- The moving nut of a gripper: turns the travel of a lead screw into the swing of two opposite levers.
- Lead screw: Tr 8 × 1.5, hardened, 3,000 N rated. Its thread is free from 0 to 38.5 mm in front of the palm's boss.
- Each lever holds a pin with a square middle, 7 mm across flats and 19.6 mm long. Its corners are rounded, which leaves flats 6.4 mm wide. The pins lie across the screw, one on either side.
- Pin centres start 9.5 mm in front of the boss and 9 mm off the screw's axis with the jaws shut. They end 22 mm in front and 15 mm off with the jaws open.
- The crosshead must push and pull the pins, let them slide outward, and not turn with the screw.
- Each lever is a pair of plates, one at either end of its pin, with 19.8 mm between them.
- Greased, but exposed to grit.
- 20 a year.

The screw is hardened steel and slides under load, so the nut is phosphor bronze, milled from bar.

**Thread.** The body is 19.5 mm long, and a 13 mm wide nose adds 5.5 mm. Over 25 mm of thread, 3,000 N gives about 10.5 MPa on the flanks. All 25 mm stay on the screw: 0.5 mm is left at the boss when shut, and 0.5 mm at the screw's end when open.

**Slots.** Two slots, 7.05 mm wide and open outward, hold the pins' flats. Each takes 1,500 N over 6.4 × 19.6 mm, or 12 MPa, on faces instead of lines. The body is 37 mm wide, so the pins stay fully covered with the jaws open.

**Guidance.** The crosshead is 19.6 mm thick and lies between the levers' plates with 0.2 mm to spare, which stops it from turning.

The weak place is the wall between thread and slot floor, only just over 1 mm thick. The pins' inward position when shut dictates it.

The model, in FreeCAD:

```python
"""Crosshead. Bronze nut of the lead screw; the square middles of the levers' pins slide in its two slots.

X runs along the screw, away from the palm, and Z along the pins. The origin lies on the screw's axis, level with the pins' centres:
the palm's boss ends at x = -9.5 with the jaws shut, and at x = -22 with them open.
"""

import FreeCAD as App
import Part
from FreeCAD import Vector

INNER_PIVOT = (119, 25)
TONGUE = 9.8
LEAD_SCREW = 8
CROSSHEAD = (-9, 10.5, 18.5)
CROSS_NOSE = (16, 6.5)
SLIDE = 7
LEVER = 16
RUN = 0.05  # play of a pin's flats in their slot

END_PLAY = 0.3
SLOT_FLOOR = INNER_PIVOT[1] - LEVER - SLIDE / 2 - END_PLAY

back, front, half = CROSSHEAD
side = [(back, -half), (front, -half), (front, -CROSS_NOSE[1]), (CROSS_NOSE[0], -CROSS_NOSE[1])]
points = side + [(x, -y) for x, y in side[::-1]]
outline = Part.makePolygon([Vector(x, y, -TONGUE) for x, y in points + points[:1]])
part = Part.Face(outline).extrude(Vector(0, 0, 2 * TONGUE))

corners = [e for e in part.Edges if e.BoundBox.ZLength > TONGUE and e.CenterOfMass.x < CROSS_NOSE[0] - 0.1]
part = part.makeFillet(4.25, corners)

width = SLIDE + RUN
slots = [
    Part.makeBox(width, half, 2 * TONGUE, Vector(-width / 2, y, -TONGUE))
    for y in (SLOT_FLOOR, -SLOT_FLOOR - half)
]
bore = Part.makeCylinder(LEAD_SCREW / 2, CROSS_NOSE[0] - back, Vector(back, 0, 0), Vector(1, 0, 0))

result = part.cut(slots + [bore])
Part.show(result)
```
